A delivery robot's rear caster stands in a well cut into its base plate. This part carries the caster from above and the battery on its back. Datum: body centre at the base plate's top, x left, y rear, z up, mm.

- The well is 216 wide, from y = 49 to the open rear.
- Caster plate 110 x 76, its top at z = 65, M6 screws from below at (±45, 127) and (±45, 183). Shocks push up with 700 N at the wheels, which trail 35 mm behind the swivel at (0, 155).
- Above the base plate the caster stays within radius 100 of (0, 155).
- Base plate: M5 threads at (±124, 75) and (±124, 155).
- Battery strap: M5 screws from above at (±98, 105). The battery weighs 3.5 kg.
- Rear frame rails, 20 high, lie on the base plate from y = 180 beyond x = ±112. The rear panel's inner face is at y = 198; the panel is open within x = ±111 up to z = 65.
- Spray from the wheels must not reach the battery's side.
- 20 a year.

The part is a bridge over a 216 mm gap, loaded at the caster's screws. With the wheels trailing to the rear, the rear two screws take 700 x 63 / 56 = 788 N. Half of that acts 64.5 mm from each wall, so the top bends with 25.4 Nm. The rear half of the 3 mm sheet, less a nut hole, has a section modulus of 95 mm³, and the stress is 267 MPa. Soft aluminium sheet, with some 190 MPa, would stay bent; S355 has 355 MPa.

It is laser-cut and bent as one piece: a top, two side walls with feet turned outward, and a front wall. The walls' inner faces line up with the well, so the caster keeps at least 8 mm at the sides and 6 mm in front. The front wall ends 1 mm above the base plate, so that only the feet bear, and it shields what lies ahead.

The walls also keep spray from the battery's side. Cut back by 3 mm at the front bends, they leave each front corner open by 8.5 mm over their height, and side walls that end with their feet, at y = 179, leave 19 mm open to the rear panel. So the side walls run from y = 49 to y = 196, the front wall widens to 222 mm below its bend, and the front corners are welded shut before coating, with the small hole between their bends. The top is 210 mm wide up to its rear edge, so that the side bends run on with the walls. The feet end at y = 179, ahead of the rear rails. A 3 mm slit behind each lets it bend, and from there the side wall ends 1 mm above the base plate, as the front wall does. At assembly, sealant fills these slits, the 1 mm under the walls, the 1 mm between the front wall and the feet, and the 1 mm between the side walls and the rear rails. Foam strips close the 2 mm to the rear panel: one behind the top, and one on each side wall's outer face.

Pressed-in nuts take the caster from below and the strap from above, so each screw is driven from one side alone. It is tumbled, then powder-coated with the threads masked.

CAD program (CadQuery, mm):

```python
"""Caster bridge. Drawn with its top on z = 0 and its walls rising; it is fitted the other way up, with that face 68 above the base plate's top. FRAME_Z and CASTER_H are heights from the floor."""

import math

import cadquery as cq

UP = (0, 0, 1)
SIDES = (1, -1)  # left, right
CLEAR = {3: 3.4, 4: 4.5, 5: 5.5, 6: 6.6}  # clearance holes
CLINCH = {3: (4.2, 6.3, 1.5), 4: (5.4, 7.9, 2), 5: (6.4, 8.7, 2), 6: (8.7, 11, 4)}  # self-clinching nuts: hole, body, height
NUT_HOLE = {d: sizes[0] for d, sizes in CLINCH.items()}
PROFILE = 20
HALF = 200
INNER = HALF - PROFILE
FRAME_Z = 90
THICK_SHEET = 3
PANEL_GAP = 1
CASTER_Y = 155
CASTER_H = 155
CASTER_SCREW = (45, 28)
WELL_HALF, WELL_Y, BRIDGE_FOOT, BRIDGE_SCREW = 108, (49, 196), 26, (124, (75, 155))
STRAP_Y = 105
STRAP_SCREW = 98


def corners(x, y):
    return [(sx * x, sy * y) for sy in SIDES for sx in SIDES]


def block(x, y, z):
    """A block between two values on each axis."""
    return cq.Workplane("XY").box(x[1] - x[0], y[1] - y[0], z[1] - z[0], centered=False).translate((x[0], y[0], z[0]))


def bores(spots, d, z0, z1):
    """Upright holes, from z0 to z1."""
    return cq.Workplane("XY", origin=(0, 0, z0)).pushPoints(spots).circle(d / 2).extrude(z1 - z0)


def flange(origin, outward, rising, width, height, t):
    """A right-angle bend that begins at origin, on the sheet's outer face, and its leg."""
    radius = t
    bend = radius + t
    c = math.sqrt(0.5)
    plane = cq.Plane(origin, outward, cq.Vector(outward).cross(cq.Vector(rising)))
    return (
        cq.Workplane(plane)
        .moveTo(0, 0)
        .threePointArc((bend * c, bend - bend * c), (bend, bend))
        .lineTo(bend, height)
        .lineTo(radius, height)
        .lineTo(radius, bend)
        .threePointArc((radius * c, bend - radius * c), (0, t))
        .close()
        .extrude(width / 2, both=True)
    )


BRIDGE_SPOTS = [(s * BRIDGE_SCREW[0], y) for s in SIDES for y in BRIDGE_SCREW[1]]
CASTER_SPOTS = [(x, CASTER_Y + y) for x, y in corners(*CASTER_SCREW)]
STRAP_SPOTS = [(s * STRAP_SCREW, STRAP_Y) for s in SIDES]

t, height, flat = THICK_SHEET, CASTER_H + THICK_SHEET - FRAME_Z, WELL_HALF - THICK_SHEET
front, back = WELL_Y[0] + t, WELL_Y[1]  # ends of the top's flat
foot, rear = WELL_Y[0] + PANEL_GAP, INNER - PANEL_GAP  # ends of the feet
outer, weld = WELL_HALF + t, t + 1  # the side walls' outer face; size of the weld between two bends

bridge = block((-flat, flat), (front, back), (0, t))
bridge = bridge.union(flange((0, front, 0), (0, -1, 0), UP, 2 * flat, height - PANEL_GAP, t))
for s in SIDES:
    wall = sorted((s * WELL_HALF, s * outer))
    bridge = (
        bridge
        .union(flange((s * flat, (front + back) / 2, 0), (s, 0, 0), UP, back - front, height - 2 * t, t))
        .union(flange((s * WELL_HALF, (foot + rear) / 2, height - 2 * t), UP, (s, 0, 0), rear - foot, BRIDGE_FOOT, t))
        # Below the bends, front wall and side wall meet, and are welded
        .union(block(sorted((s * flat, s * outer)), (WELL_Y[0] - t, WELL_Y[0]), (2 * t, height - PANEL_GAP)))
        .union(block(wall, (WELL_Y[0], front), (2 * t, height - 2 * t)))
        .union(block(sorted((s * flat, s * (flat + weld))), (front - weld, front), (2 * t - weld, 2 * t)))  # weld in the hole between the bends
        .union(block(wall, (rear + t, back), (height - 2 * t, height - PANEL_GAP)))  # behind the foot, and parted from it by a slit
    )
bridge = (
    bridge
    .cut(bores(BRIDGE_SPOTS, CLEAR[5], height - t, height))
    .cut(bores(CASTER_SPOTS, NUT_HOLE[6], 0, t))
    .cut(bores(STRAP_SPOTS, NUT_HOLE[5], 0, t))
)

result = bridge
```
